A hollow robot joint leads its cables through a tube that turns with the output, and this part steadies the tube's free end in the joint's fixed circuit board, so that a magnet ring on the tube stays centred under its read head. Measured from the board's underside, the board is 1.6 mm thick with a 23 mm bore, the tube's ground steel end is 15.36 mm across and finishes level with the board's top, and the face of the 44 mm magnet ring lies 1.3 mm below. The tube turns at up to 25 rpm with hardly any side load, without lubrication and out of reach once the joint is closed; 400 are needed a year.

The tube's end needs a close, dry running fit that never has to be serviced. Acetal on ground steel suits that: at 25 rpm the surface moves at only 20 mm/s. The part is a small plain ring, so it is turned from bar.

The bore is 15.4 mm, which leaves 0.04 on the tube and keeps the magnet ring centred to a few hundredths. The body is 23 mm across to fill the board's bore, and 1.6 long, so it ends level with the board's top.

A flange 1 mm thick lies under the board. It is 24.4 mm across, 0.7 more than the bore on each side, so the bush cannot pass up through the board. Below it, 0.3 mm remains to the magnet ring. Board and ring thus hold the bush between them, and it needs no fastening. Small chamfers at the top ease it into the board.

The part in CadQuery (millimetres):

```python
"""Tube bush 25."""

import cadquery as cq

BOARD_T = 1.6
BOARD_BORE = 23
JOURNAL = 16 - 0.6

bore, r = JOURNAL / 2, BOARD_BORE / 2
bush = (
    cq.Workplane("XY", origin=(0, 0, -1))
    .circle(r + 0.7)
    .circle(bore)
    .extrude(1)
    .faces(">Z")
    .workplane(origin=(0, 0, 0))
    .circle(r)
    .circle(bore)
    .extrude(BOARD_T)
    .faces(">Z")
    .edges()
    .chamfer(0.3)
)

result = bush
```
